Grease has to pass from a mounting plate down into the carriage rib beneath it, across a gap. The rib's lowered floor has an M4 port, 9 mm deep, that leads to the grease ways; the plate's flat underside is 4.5 mm above that floor, with a 2.5 mm outlet straight over the port. The rib is 11 mm wide and runs in a 12 mm slot, so nothing may stand out beyond it. The plate is bolted down hard on the rib on both sides of the gap and has to stay flat. The joint to the plate is made by an O-ring, 3 mm inside with a 1 mm cord. It carries only grease-gun pressure, a few times a year. 500 are needed a year.

A hollow screw does it: threaded into the port, sealed against the plate. It is turned from 8 mm hexagon bar in C360 brass, so the bar gives the spanner flats and its 9.2 mm corners stay within the rib.

The head is 4.4 mm high in the 4.5 mm gap. The missing 0.1 keeps it from lifting the plate, which must bear on the rib alone. The O-ring's seat is 5 mm wide and 0.65 deep; with the 0.1 gap the 1 mm cord is squeezed to 0.75, a quarter.

The M4 stem is 7.5 mm long, so it ends short of the port's 9 mm. A 3 mm neck under the head lets the head screw down flat on the floor. The bore is 1.5 mm right through, which leaves 0.75 mm of wall at the neck, or 5.3 mm² of brass. The grease hardly loads it, but tightening does: 0.5 N m pulls with about 630 N, which is 120 MPa, or 150 with the twist, and half-hard C360 yields at 170 or more. So the link is tightened to 0.5 N m and no further; the 3 N m of a steel M4 screw would break the neck.

CAD program (CadQuery, mm):

```python
"""Grease link. A hollow screw that bridges the rib's lowered middle; an O-ring in its head seals on the plate."""

import math

import cadquery as cq

LEAD_IN = 0.4
ORING_BORE, ORING_CORD, ORING_SEAT = 3, 1, 0.75
RIB_TOP = 51
RECESS_Z = 46.5
LINK_AF, LINK_STEM, LINK_BORE, LINK_NECK_D, LINK_NECK_L = 8, 7.5, 1.5, 3, 1.5
LINK_PLAY = 0.1  # the plate bears on the ribs, not on the link
LINK_H, LINK_SEAT = RIB_TOP - RECESS_Z - LINK_PLAY, ORING_SEAT - LINK_PLAY

link = (
    cq.Workplane("XY")
    .polygon(6, LINK_AF / math.cos(math.pi / 6))
    .extrude(LINK_H)
    .faces("<Z")
    .workplane()
    .circle(LINK_NECK_D / 2)
    .extrude(LINK_NECK_L)
    .faces("<Z")
    .workplane()
    .circle(4 / 2)
    .extrude(LINK_STEM - LINK_NECK_L)
    .faces("<Z")
    .edges()
    .chamfer(LEAD_IN)
    .faces(">Z")
    .workplane()
    .cboreHole(LINK_BORE, ORING_BORE + 2 * ORING_CORD, LINK_SEAT)
)

result = link
```
